A cover closes the front end of a delivery robot's narrow chassis and holds a scanner's pod.

- Datum: centre plane (x), chassis end face (y forward), floor (z).
- Chassis: side walls at x = ±62, with cross screws M5 at y = −14, z = 165 and 205. The edge of its 4 mm floor plate lies at z = 50 to 54.
- Pod: 88 mm wide, z = 124 to 176, reaching forward to y = 58, held from behind by two 2.9 mm screws at x = ±25, z = 165. The scanner's head, 44 mm across, hangs out below it to z = 112, centred at y = 31, and must see forward.
- Body shell above: its underside curves from z = 235 at y = 10 up to z = 274 at y = 46.
- Front wheels swing in to x = ±138 at full lock and droop. Ledges of 20 mm pass below.
- It meets low posts at walking pace with 128 kg behind it.
- Rain and dirt. 50 a year.

The cover has to follow a curved shell, hold a pod, leave a viewing slot and reach screws inside. That is too much for one formed sheet, and a mould wouldn't pay at fifty a year. I print it in PA12 powder and paint it.

It is a hollow box, 170 mm wide, with 3 mm walls and a front that leans outward toward the top. The lower edge is at z = 36, and at 35 under the nose, above the ledges. The top is cut to the body shell with 0.8 mm of gap.

Four 15 mm bosses bridge the 23 mm from the side walls to the chassis, so the M5 screws don't pull the thin walls in. A pocket 86 mm wide, from z = 109 to 154, takes the pod's lower part and leaves the scanner's view open below it.

For knocks, an upright nose stands out under the scanner, 124 mm wide like the chassis, from z = 35 to 105, with its face at y = 65. A rib from its face ends 0.5 mm from the edge of the chassis floor, so a post pushes on steel after a small give. A rib behind the leaning front alone backs only posts 49 to 55 mm tall: those of 36 to 49 mm touch the nylon below it. The front leans out by 9°, so taller ones touch the nylon above the rib, and in the middle those over 112 mm hit the scanner or its pod, which reaches y = 58 where the leaning front is only at 29. The nose meets them 7 mm ahead of the pod.

Five upright webs tie the rib to the nose over its full height. A 40 mm post pushes about 12 mm below the steel edge, and the M5 screws, at least 113 mm above that edge, keep the cover from tipping with about a tenth of the push. A push above the edge goes through the webs too. The outer two end 0.5 mm from the ends of the chassis's side walls, the middle three as far from the 3 mm steel sheet that closes the chassis between them, which a hard knock in the middle can dent. A post, thin or thick, that passes beside the nose still meets unbacked nylon, in the outer 23 mm of the box. How hard a hit the nylon survives is to be tested.

The model, in build123d:

```python
"""Front plate. The origin lies on the floor in the centre plane, 270 mm behind the chassis end face; y points forward."""

import math
from functools import cache
from build123d import *

SIDE_R, END_R = 3200, 1000
WALL = 3  # formed shells and printed covers
GAP = 0.8  # between neighbouring shells
WHITE_PLAN = (268, 337, -380, 95)
BELLY_Z, BELLY_R, SHOULDER_R = 490, 1150, 3600  # the white shells' widest line, and their crown below and above it
TUCK, CURL, CURL_R = 11.2, 84, 40  # they lean in by TUCK, then curl under
BELLY_FRONT = 274
PLATE_W, PLATE_R, PLATE_Z, PLATE_Y, PLATE_BACK = 170, 30, (36, 272), (285, 322), 247
POD_W = 88
POD_Z = (124, 176)
CHASSIS_HALF = 62
CHASSIS_END = 270
CHASSIS_Z = 50
CHASSIS_T = 4
END_SCREW_Y, END_SCREW_Z = 256, (165, 205)
POD_SEAT_Y = 297
POD_SCREWS = ((-25, 165), (25, 165))
NOSE_Y, NOSE_Z = 335, (35, 105)  # its upright face meets posts ahead of the pod and below the low lidar
UP = (0, 0, 1)
DOWN = (0, 0, -1)
AHEAD = (0, 1, 0)
ON_BASE = (Align.CENTER, Align.CENTER, Align.MIN)
BOTH = (1, -1)
CUT, KEEP = Mode.SUBTRACT, Mode.INTERSECT


def sin(degrees):
    return math.sin(math.radians(degrees))


def cos(degrees):
    return math.cos(math.radians(degrees))


def steps(first, last, count):
    return [first + (last - first) * k / (count - 1) for k in range(count)]


def facing(at, way):
    """The place at a point whose z points that way."""
    return Plane(at, z_dir=way).location


def block(xs, ys, zs, mode=Mode.ADD):
    """A box between two values on each axis; one number stands for minus and plus itself."""
    spans = [sorted(s) if isinstance(s, tuple) else (-s, s) for s in (xs, ys, zs)]
    with Locations(tuple(s[0] for s in spans)):
        Box(*(s[1] - s[0] for s in spans), align=Align.MIN, mode=mode)


def boss(d, length, points, way=UP, mode=Mode.ADD):
    with Locations(*[facing(p, way) for p in points]):
        Cylinder(d / 2, length, align=ON_BASE, mode=mode)


def drill(d, depth, points, way=DOWN, lead=0.0):
    """Holes from these points; lead is the width of a 45 degree lead-in or countersink."""
    boss(d, depth, points, way, CUT)
    if lead:
        with Locations(*[facing(p, way) for p in points]):
            Cone(d / 2 + lead, d / 2, lead, align=ON_BASE, mode=CUT)


def outline(points, plane=Plane.XY):
    """A closed sketch through corners (u, v) or (u, v, radius)."""
    with BuildSketch(plane) as sketch:
        with BuildLine():
            Polyline(*[p[:2] for p in points], close=True)
        make_face()
        for corner in (p for p in points if len(p) > 2):
            fillet(sketch.vertices().sort_by_distance((*corner[:2], 0))[0], corner[2])
    return sketch.sketch


def rounded(us, vs, radius, plane=Plane.XY):
    (u0, u1), (v0, v1) = (sorted(s) if isinstance(s, tuple) else (-s, s) for s in (us, vs))
    return outline([(u0, v0, radius), (u1, v0, radius), (u1, v1, radius), (u0, v1, radius)], plane)


def symmetric(half):
    """Corners on the right, followed by their mirror images."""
    return [*half, *[(-p[0], *p[1:]) for p in half[::-1] if p[0]]]


def across(y):
    """The plane at y with x and z as its axes; it faces the rear."""
    return Plane.XZ.offset(-y)


def plan_arcs(size, inset=0.0):
    """The right half of a plan, from front to rear, as five arcs (centre, radius, first angle, last angle)."""
    half, front, rear, corner = size
    side, ends = Vector(half - SIDE_R, 0), []
    for end, way in ((Vector(0, front - END_R), 1), (Vector(0, rear + END_R), -1)):
        a, b, line = SIDE_R - corner, END_R - corner, end - side
        foot = (a * a - b * b + line.length**2) / (2 * line.length)
        centre = side + line.normalized() * foot + Vector(-line.Y, line.X).normalized() * way * math.sqrt(a * a - foot * foot)
        ends.append((end, centre, *(math.degrees(math.atan2(v.Y, v.X)) for v in (centre - end, centre - side))))
    (nose, front_corner, a, b), (tail, rear_corner, d, c) = ends
    arcs = (nose, END_R, 90, a), (front_corner, corner, a, b), (side, SIDE_R, b, c), (rear_corner, corner, c, d), (tail, END_R, d, -90)
    return [(centre, radius - inset, first, last) for centre, radius, first, last in arcs]


def plan(size, z, inset=0.0):
    """A plan's outline at a height."""
    right = [[c + Vector(r * cos(t), r * sin(t), z) for t in steps(a, b, 3)] for c, r, a, b in plan_arcs(size, inset)]
    left = [[Vector(-p.X, p.Y, z) for p in arc[::-1]] for arc in right[::-1]]
    arcs = [(left[4][0], right[0][0], right[0][2]), *right[1:4], (right[4][0], right[4][2], left[0][2]), *left[1:4]]
    return Wire([Edge.make_three_point_arc(*arc) for arc in arcs])


def lofted(*bands):
    """One solid of several lofts, each starting where the one before ends."""
    sides = [face for band in bands for face in Shell.make_loft(band).faces()]
    return Solid(Shell([Face(bands[0][0]), *sides, Face(bands[-1][-1])])).fix()


@cache
def white_body(inset=0.0):
    """The belly that the front shell and the side panels are part of."""
    knee_in, knee_z = BELLY_R - (BELLY_R - CURL_R) * cos(TUCK), BELLY_Z - (BELLY_R - CURL_R) * sin(TUCK)
    curl = [(knee_z - (CURL_R - inset) * sin(a), knee_in - (CURL_R - inset) * cos(a)) for a in steps(CURL, TUCK, 7)]
    under = [(curl[0][0] - 32 * cos(CURL), curl[0][1] + 32 * sin(CURL)), curl[0]]
    belly = [(BELLY_Z - (BELLY_R - inset) * sin(a), BELLY_R - (BELLY_R - inset) * cos(a)) for a in steps(TUCK, 0, 5)]
    shoulder = [(BELLY_Z + h, inset + h * h / (2 * SHOULDER_R)) for h in (52, 104, 156)]
    return lofted(*[[plan(WHITE_PLAN, *row) for row in band] for band in (under, curl, belly + shoulder)])


PLATE_LEAN = math.degrees(math.atan2(PLATE_Y[1] - PLATE_Y[0], PLATE_Z[1] - PLATE_Z[0]))


def plate_body(inset):
    with BuildPart() as body:
        extrude(rounded(PLATE_W / 2 - inset, (PLATE_Z[0] + inset, PLATE_Z[1] - inset), PLATE_R - inset, across(PLATE_BACK - inset)), 100, AHEAD)
        split(bisect_by=Plane((0, PLATE_Y[0] - inset, PLATE_Z[0]), z_dir=(0, -cos(PLATE_LEAN), sin(PLATE_LEAN))))
        fillet(body.faces().sort_by(Axis.Y)[-1].edges(), 5 - inset)
    return body.part


shell = white_body(-GAP)

with BuildPart() as room:
    add(plate_body(WALL))
    block(100, 400, (0, 224), KEEP)
    block(CHASSIS_HALF - WALL, (PLATE_Y[0] - 10, NOSE_Y - WALL), (NOSE_Z[0] + WALL, NOSE_Z[1] - WALL))  # the nose is open to the rear
with BuildPart() as nose:
    block(CHASSIS_HALF, (CHASSIS_END, NOSE_Y), NOSE_Z)
    fillet(nose.faces().sort_by(Axis.Y)[-1].edges(), 2)
with BuildPart() as plate:
    add(plate_body(0))
    add(nose.part)
    add(room.part, mode=CUT)
    add(shell, mode=CUT)
    block(100, (200, BELLY_FRONT + 4), (227, 300), CUT)
    block(CHASSIS_HALF + 0.5, (200, CHASSIS_END + 1), (200, 300), CUT)
    block(CHASSIS_HALF - 1, (CHASSIS_END + 0.5, NOSE_Y - 2), (CHASSIS_Z - 1, CHASSIS_Z + CHASSIS_T + 1))  # passes a knock on to the belly plate
    for x in steps(2.5 - CHASSIS_HALF, CHASSIS_HALF - 2.5, 5):  # upright webs; the outer two face the ends of the chassis walls
        block((x - WALL / 2, x + WALL / 2), (CHASSIS_END + 0.5, NOSE_Y - 2), (NOSE_Z[0] + 1, NOSE_Z[1] - 1))
    for side in BOTH:
        spots = [(side * PLATE_W / 2, END_SCREW_Y, z) for z in END_SCREW_Z]
        boss(15, PLATE_W / 2 - CHASSIS_HALF - 0.1, spots, (-side, 0, 0))
        drill(5.5, 30, spots, (-side, 0, 0))
    recess = lambda grow, top, y: outline(symmetric([(POD_W / 2 - 1 + grow, POD_Z[0] - 15 - grow, 10 + grow), (POD_W / 2 - 1 + grow, top)]), across(y))
    extrude(recess(2, POD_Z[0] - 0.4, CHASSIS_END + 3), 23, AHEAD)
    extrude(recess(0, POD_Z[0] + 30, CHASSIS_END + 5), 50, AHEAD, mode=CUT)  # the low lidar looks out here
    boss(10, 7, [(x, POD_SEAT_Y, z) for x, z in POD_SCREWS], AHEAD)
    drill(3.4, 20, [(x, POD_SEAT_Y, z) for x, z in POD_SCREWS], AHEAD)

result = plate.part
```
